Two coupling hubs face each other on one axis, 13 mm apart from root to root. Each has four jaws, 22.5° wide, 12 mm high, between 22 and 42 mm in diameter, and the two sets interleave evenly. The jaws' flanks have 1.5 mm lead-in chamfers at their tips. The piece wanted goes between them and passes on the torque: 7 N m steady and 22 N m at peak, in both directions, at 3,000 rpm.

A servo loop is closed across this joint, so there can't be any free play, yet small misalignments have to be taken up. The motor is plugged on blind, with the piece already sitting in one hub. Expect about 80 °C and perhaps a film of gear oil. 2,000 a year, plus spares.

An elastic star with a leg in each of the eight gaps does this, injection-moulded in hard TPU, 98 Shore A, which resists oil.

Each leg is 23.5° wide at mid-height for a 22.5° gap. It is therefore squeezed from the start, and the servo feels no play. Four legs work in each direction. At peak, each carries 22 / (4 x 0.0158) = about 350 N on some 85 mm², or 4.1 MPa.

The star is 12 mm thick in a 13 mm space, so it isn't pinched endways. It is 41 mm outside. A ring, 21.5 mm outside with a 16 mm hole, joins the legs just inside the jaws.

The mould parts at mid-height, with 1° of draft both ways. That draft and the 1 mm chamfers on the legs' flanks guide the jaws in when the motor is plugged on blind.

The model, in build123d:

```python
"""Spider."""

import math
from build123d import *

EDGE = 0.5  # the legs end so far inside the hubs' outside, and the ring half as far inside the jaws
DRAFT = 1  # of the mould, in degrees
COUPLING_D = 42
JAW_D = 22
JAWS = 4
JAW_H = 12
JAW_ANGLE = 90 / JAWS
SPIDER_RING_D = 16
SPIDER_T = 12
SPIDER_PRELOAD = 1
SPIDER_LEAD = 1
STATOR_D = 100
LOW = (Align.CENTER, Align.CENTER, Align.MIN)


def polar(d, angles):
    return [(d / 2 * math.cos(math.radians(a)), d / 2 * math.sin(math.radians(a))) for a in angles]


def lean(height, angle=DRAFT):
    return height * math.tan(math.radians(angle))


def sectors(angles, width):
    """Wedges about the axis that reach past every coupling part."""
    return [Face(Wire.make_polygon([(0, 0), *polar(2 * STATOR_D, (a - width / 2, a + width / 2))])) for a in angles]


with BuildPart() as spider:
    with BuildSketch():
        Circle(COUPLING_D / 2 - EDGE)
        for gap in sectors([(2 * k + 1) * JAW_ANGLE for k in range(2 * JAWS)], JAW_ANGLE - SPIDER_PRELOAD):  # narrower than the jaws, so there is no play
            add(gap, mode=Mode.SUBTRACT)
        Circle(JAW_D / 2 - EDGE / 2)
    extrude(amount=SPIDER_T / 2, taper=DRAFT)
    chamfer(spider.faces().sort_by(Axis.Z)[-1].edges().filter_by(lambda edge: edge.length > JAW_H * 0.7 and edge.center().length < COUPLING_D / 2 - 2),
            SPIDER_LEAD)
    Cone(SPIDER_RING_D / 2, SPIDER_RING_D / 2 + lean(SPIDER_T / 2), SPIDER_T / 2, align=LOW, mode=Mode.SUBTRACT)
    mirror(about=Plane.XY)

result = spider.part
```
